This part turns the steering servo's rotation into a push on the tie rods of a driverless cart. One per cart, 50 a year.

Take the rack's middle as datum. The pinion has module 1.5, 11 straight teeth and a profile shift of 0.6. Its axis crosses at right angles, 13.15 mm from the rack's axis. Two bronze bushes of 22.12 bore guide the rack, from 56 to 132 mm each side. Tie-rod joints with M12 studs, 14 long, seat on its ends; their ball centres lie at ±222, 22 mm beyond the seats.

Travel is ±66 mm. Inductive switches of 2 mm range sit at ±24, on the pinion's side, 1 mm off the full round. Each must change state just before full travel. Peak push is 7.3 kN. The housing is greased and has boots.

A 22 mm ground bar runs in the bushes as delivered, and the joints' seats fix its length at 400 mm. Both ends are tapped M12, 20 deep.

The pinion's position puts the tooth tips 5.5 mm from the bar's axis, so a flat is milled there. Thirty-five tooth gaps cover ±82 mm, 16 more than the travel, which keeps the mesh full at both ends.

The flat also works the switches. Over it the gap is 6.5 mm, out of their range; over the round it is 1 mm. Ending the flat at ±89 brings the round to the switch's centre at 65 mm of travel.

At peak push the pinion presses the rack away with 7.3 × tan 20° = 2.66 kN. Between bushes 112 mm apart that bends it by 74 N·m, about 190 MPa behind the tooth roots, before the push's own thrust and offset are added. 42CrMo4 has room for both.

The flanks have none without hardening. At peak push one tooth, 19.7 mm wide, meets a pinion flank of 2.8 mm radius with 7.3 / cos 20° = 7.8 kN, a contact pressure of about 2,200 MPa. Quenched and tempered to a yield point of 750 MPa, the steel begins to give at about 1,300. The teeth must therefore be induction-hardened to at least 55 HRC, and the bar straightened afterwards so that it still runs in its bushes.

The part in CadQuery (millimetres):

```python
"""Rack."""

import math
import cadquery as cq

RACK_D = 22
RACK_HALF = 200
RACK_FLAT = 5.5
RACK_TRAVEL = 66
RACK_TEETH = 35
PINION = (1.5, 11, 0.6)
SWITCH_Y = 24
SIDES = (-1, 1)


def tan(a):
    return math.tan(math.radians(a))


RACK_PITCH = math.pi * PINION[0]
RACK_FLAT_HALF = RACK_TRAVEL + SWITCH_Y - 1  # the round beyond the flat covers a limit switch at full lock

m, line = PINION[0], RACK_FLAT - PINION[0]
gap = [(line + h, s * (RACK_PITCH / 4 + 0.04 + h * tan(20))) for s in SIDES for h in (-1.25 * m, m)[::s]]

flat = (
    cq.Workplane("XZ", origin=(0, RACK_D, 0))
    .moveTo((RACK_FLAT + RACK_D) / 2, 0)
    .rect(RACK_D - RACK_FLAT, 2 * RACK_FLAT_HALF)
    .extrude(2 * RACK_D)
)

gaps = cq.Workplane("XZ", origin=(0, RACK_D, 0))
for k in range(RACK_TEETH):
    gaps = gaps.polyline([(x, z + RACK_PITCH * (k - RACK_TEETH // 2)) for x, z in gap]).close()
gaps = gaps.extrude(2 * RACK_D)

result = (
    cq.Workplane("XY")
    .cylinder(2 * RACK_HALF, RACK_D / 2)
    .cut(flat)
    .cut(gaps)
    .faces(">Z").workplane(origin=(0, 0, 0)).hole(12, 20)
    .faces("<Z").workplane(origin=(0, 0, 0)).hole(12, 20)
)
```
